Behind the column of a turning robot body lies an open cable tray, which needs a lid that a fitter can take off. Positions are x, y in mm from the swivel axis; the tray's rim is flat.

- Rim corners: (−62, −184), (−155, −162), (−158, −100), (−190, −100), a bulge to about x −210 at y −5, and (−194, 88).
- M5 threads: (−72, −156), (−72, −97), (−146, −153), (−148, −115), (−184, −91), (−204, −9), (−185, 78).
- A motor, 120 across, stands on the swivel axis. Four leads rise beside it from under the lid, and a clip-on rubber guard for 2 mm sheet will protect them.
- A separate hood covers x −123 to −77 from y 42 on. Its lower edge is 4 above the rim up to y 90. On its motor side the rim runs on to x −62, and from about y 67 the tray is open there as far as x −69, until the hood's foot covers it from y 90.
- Dust, oil mist, and now and then a hand leaning on it. 1,500 a year.

The rim is flat, so the lid is a flat blank, laser cut from 1.9 mm DC01 and painted. That thickness suits the rubber guard and carries a hand between seven screws.

The outline follows the rim's outer edge, so nothing catches a sleeve. Seven 5.5 mm holes match the M5 threads.

Towards the motor, the edge is an arc of 80 mm radius about the swivel axis. It leaves 20 mm round the motor's body for the four leads, and a constant radius lets the guard lie on it without kinks.

At the hood, the lid runs on underneath by 4 mm at the side away from the motor, 6 mm at the end and 10 mm at the motor side. Its 1.9 mm fits into the 4 mm gap, so the joint is covered there without a seal, and the hood comes off by itself. The lid stops at y 88, before the hood closes down on the rim, which leaves a slit 2 mm wide at each side.

On the hood's motor side the lid has a tongue, from x −87 to −62 and up to y 88. If the lid ended at y 48 there, the 4 mm gap would stay open up to y 90, and beside it a hole of about 8 by 23 mm would let dust and oil into the tray. The tongue's corner towards the motor is cut back along a line from (−74, 48) to (−62, 70). One of the four leads rises close by, and this keeps the tongue's bare edge clear of it. The tongue's root is then 13 mm wide. With only 4 mm under the hood, as on the far side, it would be 7 mm, and would bend easily while the lid is off.

The lid has no holes but those for its seven screws. Even a spare 5 mm hole, with nothing fastened in it, would let dust and oil down onto the cables.

The part in CadQuery (millimetres):

```python
"""Tray cover."""

import cadquery as cq

CLEAR = {3: 3.4, 4: 4.5, 5: 5.5, 6: 6.6, 8: 9, 10: 11, 12: 13.5, 16: 18}  # ISO 273
TRAY_R = 214
TRAY_FRONT = -62
HOOD_X = (-123, -77)
HOOD_Y = (42, 150)
TRAY_EDGE = [(TRAY_FRONT, -184, 8), (-155, -162, 8), (-158, -100, 6), (-190, -100, 10), (-TRAY_R - 9, -5, 250), (-194, 88, 10)]
TRAY_SCREWS = [(-72, -156), (-72, -97), (-146, -153), (-148, -115), (-184, -91), (-204, -9), (-185, 78)]
SHEET = 1.9
TRAY_COVER_WELL_R = 80


def plate(corners, thickness):
    """A plate through corners (u, v) or (u, v, radius)."""
    piece = cq.Workplane("XY").polyline([c[:2] for c in corners]).close().extrude(thickness)
    for u, v, *radius in corners:
        if radius:
            corner = cq.selectors.NearestToPointSelector((u, v, thickness / 2))
            piece = piece.edges(corner).fillet(radius[0])
    return piece


# the tongue covers the tray on the hood's motor side; its last corner is cut back from a motor's lead
tongue = [(HOOD_X[1] - 10, HOOD_Y[0] + 6, 4), (HOOD_X[1] - 10, 88, 2), (TRAY_FRONT, 88, 2), (TRAY_FRONT, 70)]
shape = [*TRAY_EDGE, (HOOD_X[0] + 4, 88, 2), (HOOD_X[0] + 4, HOOD_Y[0] + 6, 4), *tongue, (TRAY_FRONT - 12, HOOD_Y[0] + 6), (TRAY_FRONT, 0)]

well = cq.Workplane("XY").circle(TRAY_COVER_WELL_R).extrude(SHEET)
screws = cq.Workplane("XY").pushPoints(TRAY_SCREWS).circle(CLEAR[5] / 2).extrude(SHEET)

result = plate(shape, SHEET).cut(well).cut(screws)
```
